This is the core of a mower's small front wheel, between its bearings and its rubber tyre. Datum: the wheel's middle, z along the axle.

- Two sealed bearings, 22 mm outside and 7 mm wide, at z = -10 to -3 and z = 9 to 16. They go in from the two ends and must sit tight without machining. A spacer sleeve, 11 mm outside, lies between them.
- The tyre is glued on. Its bore is 36.7 mm in radius and 49 mm wide.
- A glued cap closes each side: 34 mm in radius, with its foot at z = ±11.
- Radial knock of 490 N at the tyre.
- Outdoors, wet, with grit.
- We need 120,000 a year.

Bearings that sit tight straight from the mould decide the detail. Each seat is 0.1 mm over size and has six small ribs that stand 0.12 mm inside the bearing's radius. The bearing crushes them as it is pressed in, which takes up moulding tolerance. A shoulder between the seats stops both outer rings and clears the spacer.

I choose PA6 with 30% glass fibre, for stiffness under the 490 N knock. A 3 mm web in the middle plane joins hub and crown. Six ribs a side, 1.6 mm thick at the edge, brace it and end at z = ±11, where the caps stand on them.

The mould parts at the middle of the crown, which falls from 37 to 36.7 mm in radius toward both edges for draft. A flat there keeps the gate's stub clear of the tyre.

CAD program (CadQuery, mm):

```python
"""Caster rim."""

import math
import cadquery as cq

FILLET = 1.5
CRUSH = 0.12  # how far a seat's ribs stand inside the radius of the hard part that crushes them
CASTER_W = 49
CASTER_BORE = 37
CASTER_BEARING, CASTER_BEARING_Z = (8, 12.5, 22, 7), (-10, 9)  # 608 with seals


def slope(degrees):
    return math.tan(math.radians(degrees))


def drafted(xs, w, z0, z1, draft=0.6):
    """A block of width w along x at z0, which widens toward z1, with its mirror image across XY."""
    length, grow = xs[1] - xs[0], 2 * abs(z1 - z0) * slope(draft)
    return (
        cq.Workplane("XY", origin=(sum(xs) / 2, 0, z0))
        .rect(length, w)
        .workplane(offset=z1 - z0)
        .rect(length + grow, w + grow)
        .loft(ruled=True)
        .mirror("XY", union=True)
    )


def ribbed_seat(z0, z1, d, ribs):
    """A seat with play for a part of diameter d, which is held by crush ribs."""
    plane = cq.Workplane("XY", origin=(0, 0, z0))
    crush_ribs = plane.polarArray(d / 2 + 0.6 - CRUSH, 15, 360, ribs).circle(0.6).extrude(z1 - z0)
    return plane.circle((d + 0.1) / 2).extrude(z1 - z0).cut(crush_ribs)


CASTER_CAP_R, CASTER_RIB = CASTER_BORE - 2.9, 11

half, seat, width = CASTER_W / 2, CASTER_BEARING[2] / 2, CASTER_BEARING[3]
low, high = CASTER_BEARING_Z[0], CASTER_BEARING_Z[1] + width

profile = [
    (seat - 1.4, low),
    (seat + 2.6, low),
    (seat + 2.8, -1.5),
    (CASTER_CAP_R - 0.3, -1.5),
    (CASTER_CAP_R, -half),
    (CASTER_BORE - 0.3, -half),
    (CASTER_BORE, 0),
    (CASTER_BORE - 0.3, half),
    (CASTER_CAP_R, half),
    (CASTER_CAP_R - 0.3, 1.5),
    (seat + 2.8, 1.5),
    (seat + 2.6, high),
    (seat - 1.1, high),
]
section = (
    cq.Sketch()
    .polygon(profile + profile[:1])
    .vertices(cq.selectors.BoxSelector((seat, -2, -1), (CASTER_CAP_R, 2, 1)))  # where the web meets hub and cap
    .fillet(FILLET)
    .reset()
)
rim = cq.Workplane("XZ").placeSketch(section).revolve(360, (0, 0, 0), (0, 1, 0))

rib = drafted((seat + 2, CASTER_CAP_R + 0.5), 1.6, CASTER_RIB, 0)
for a in range(30, 390, 60):
    rim = rim.union(rib.rotate((0, 0, 0), (0, 0, 1), a))

for z in CASTER_BEARING_Z:
    rim = rim.cut(ribbed_seat(z, z + width, CASTER_BEARING[2], 6))

rim = rim.cut(drafted((CASTER_BORE - 0.3, 50), 24, 0, half))  # flat for the gate

result = rim
```
